A long robot arm has a gear reducer bolted to a flat ground face at each end. The arm can't be bored with large pilots, so a small piece has to centre each reducer on its hole. Six hundred a year, two per robot.

From the arm's face, inward: a reamed hole of 25.00 mm, at least 22 deep. At one of the two places another part comes in from the far side and ends 24 from this face. Outward: the reducer has a bore of 25.00, 7 deep, with a small lead-in.

The piece must stay in the arm when the reducer is taken off, and the reducer must come off by hand. Screws clamp the reducer and carry all its torque. The faces must close fully.

One end must stay and the other must release, and both holes are 25.00, so the piece has two diameters. The part in the arm is 25.06, a press fit. The part in the reducer is 24.96 and slides out. Both are turned in one chucking, because any offset between them would shift the reducer.

It goes 20 into the arm, which clears the 22 depth at one end and leaves 4 before the part from the far side at the other. It stands out 6 into the 7 deep bore, so it never keeps the faces apart. The step between the diameters ends 0.5 below the arm's face, so the thicker part can't foul the reducer.

Both ends have 1 mm chamfers to start them in their holes. With no torque to carry, plain C45 is enough, blackened against rust.

The model, in build123d:

```python
"""Carrier spigot."""

import math
from build123d import *

def outline(*corners, blend=False):
    """A sketch face through corners (x, y) or (x, y, radius); for lofts the corners are blended, not arcs."""
    points, runs = [Vector(*c[:2]) for c in corners], []
    for k, (p, corner) in enumerate(zip(points, corners)):
        if len(corner) == 2 or not corner[2]:
            runs.append([p])
            continue
        a, b = (points[k - 1] - p).normalized(), (points[(k + 1) % len(points)] - p).normalized()
        half, r = math.acos(a.dot(b)) / 2, corner[2]
        runs.append([p + a * (r / math.tan(half)), p if blend else p + (a + b).normalized() * (r / math.sin(half) - r), p + b * (r / math.tan(half))])
    edges = []
    for run, after in zip(runs, runs[1:] + runs[:1]):
        edges += [(Edge.make_bezier if blend else Edge.make_three_point_arc)(*run)] if len(run) == 3 else []
        edges += [Edge.make_line(run[-1], after[0])] if (run[-1] - after[0]).length > 1e-6 else []
    face = Face(Wire(edges))
    return face if face.normal_at().Z > 0 else outline(*corners[::-1], blend=blend)


def turned(profile, at=Location(), mode=Mode.ADD):
    """Revolves corners (radius, z[, fillet]) about the z of a place."""
    revolve(at * (Plane.XZ * outline(*profile)), Axis.Z.located(at), mode=mode)


def machine(*cuts):
    add([place * tool for cut in cuts for tool in [cut.solid()] for place in cut.places()], mode=Mode.SUBTRACT, clean=False)


SLIP = 0.04  # comes off a spigot or shank
UNDER = 0.03  # the pressed part's radius is so much over that of its hole
SPIGOT_D, SPIGOT_IN, SPIGOT_OUT = 25, 20, 6  # a pressed spigot centres each of the lower arm's two carriers by its bore


def lathed(profile, *cuts):
    with BuildPart() as piece:
        turned(profile)
        if cuts:
            machine(*cuts)
    return piece.part


SPIGOT_FIT = (SPIGOT_D - SLIP) / 2
CARRIER_SPIGOT = [(0, -SPIGOT_IN), (SPIGOT_D / 2 - 1, -SPIGOT_IN), (SPIGOT_D / 2 + UNDER, 1 - SPIGOT_IN), (SPIGOT_D / 2 + UNDER, -1), (SPIGOT_FIT, -0.5),
                  (SPIGOT_FIT, SPIGOT_OUT - 1), (SPIGOT_FIT - 1, SPIGOT_OUT), (0, SPIGOT_OUT)]

result = lathed(CARRIER_SPIGOT)
```
